A half-inch air pipe stands upright beside a machine's post, with a shut-off valve on top. Two of these parts, one above the other, hold it to the post.

- The post is 60 mm slotted profile. The slot to use runs upright, 15 mm in from the post's front edge, and takes M6 nuts at any height.
- The pipe is 21.3 mm across. Its axis stands 102 mm behind the slot's centre line, so 57 mm behind the post's rear edge, and 12 to 18 mm out from the post's side face.
- Someone who works the valve or pulls at the air coupler loads the upper part with up to 130 N, toward the post or away from it.
- The pipe must come off without disturbing the post's nuts.
- Indoors, visible from the aisle.
- 20 a year.

The pull away from the post is the hard case: 130 N x 102 mm = 13.3 N·m at the slot screws. A plate 80 mm high and 4 mm thick, less two 6.6 mm holes, has 178 mm³ there, so it sees 75 MPa. S235 takes that with a factor of three.

The part stays flat. With 4 mm of plate the pipe's axis lies 14.65 mm from the post, inside the allowed band, and no bend is needed. The laser cuts everything in one go.

Two M6 screws 58 mm apart in the slot keep the plate from turning. A pair of holes 27.3 mm apart takes a standard U-bolt round the pipe, and its nuts free the pipe while the plate stays put. The plate is 156 mm long, with 8 mm radii on the free corners that people brush past, and is powder coated. The laser leaves edges that would cut a hand and that powder covers only thinly, so the outer ones are broken by 0.5 mm on both faces before the plate is coated.

The part in CadQuery (millimetres):

```python
"""Pipe plate, drawn lying flat: x = 0 is the post's front edge and -x points to the rear, y runs up the post from the plate's mid-height, and z = 0 lies on the post's side face."""

import cadquery as cq

CLEARANCE = {4: 4.5, 5: 5.5, 6: 6.6, 8: 9, 10: 11}  # ISO 273 medium


def pair(middle, pitch):
    return (middle - pitch / 2, middle + pitch / 2)


HALF = 30
SLOT_PITCH = 30
SLOTS = pair(0, SLOT_PITCH)
MAST_X = 420
MAST_FRONT = MAST_X + HALF
PIPE_D = 21.3
PIPE_X = 333
PIPE_PLATE = (156, 80, 4)
PLATE_BREAK = 0.5  # chamfer on cut edges that a hand meets
U_BOLT_PITCH = PIPE_D + 6
PIPE_PLATE_SLOT_HOLES = [(-HALF + SLOTS[1], y) for y in pair(0, 58)]
U_BOLT_HOLES = [(x, 0) for x in pair(PIPE_X - MAST_FRONT, U_BOLT_PITCH)]


length, height, t = PIPE_PLATE
plate = (
    cq.Workplane("XY")
    .box(length, height, t, centered=(True, True, False))
    .translate((-length / 2, 0, 0))
    .edges("|Z and >X").fillet(2)
    .edges("|Z and <X").fillet(8)
    .faces("|Z").edges().chamfer(PLATE_BREAK)  # the outlines of both faces, before the holes are cut
    .faces(">Z").workplane(origin=(0, 0, 0))
    .pushPoints(PIPE_PLATE_SLOT_HOLES + U_BOLT_HOLES)
    .hole(CLEARANCE[6])
)

result = plate
```
